Two fabric-faced pads in a wearable robot are pulled off their hook tape for cleaning, always by the same edge: the back pad by its top, the pelvic pad by its bottom. Those edges would fray and stretch. Design a reinforcement that serves both.

- The back pad's top edge is straight for about 140 mm before its corners begin. The pelvic pad's bottom edge is straight for about 165 mm.
- On the pelvic pad a cushion begins 14 mm from the edge; on the back pad, 25 mm.
- The facing is 4 mm thick and can be sewn through.
- The wearer leans on it in thin clothing, so it must not be felt.
- One part number for both places, 200 a year.

The shorter edge and the nearer cushion set the size. A strip 140 mm long covers the back pad's straight edge up to its corners and fits easily on the pelvic pad. At 12 mm wide it leaves 2 mm before the pelvic cushion, and there is still room for a row of stitches along each side.

I use 1 mm fabric. It sews to the facing with the same thread and needle, bends with the pad and hardly shows through clothing. A plastic or metal edge would hold its shape better, but the wearer would feel it.

The strip is cut flat, with its corners rounded by 1 mm so that no sharp point works loose. Being a plain rectangle, it has no top or bottom and cannot be sewn on the wrong way round.

The model, in CadQuery:

```python
"""Pad hem."""

import cadquery as cq

CLOTH_T = 1
HEM_W = 6

result = (
    cq.Workplane("XZ")
    .rect(140, 2 * HEM_W)
    .extrude(CLOTH_T)
    .edges("|Y")
    .fillet(1)
)
```
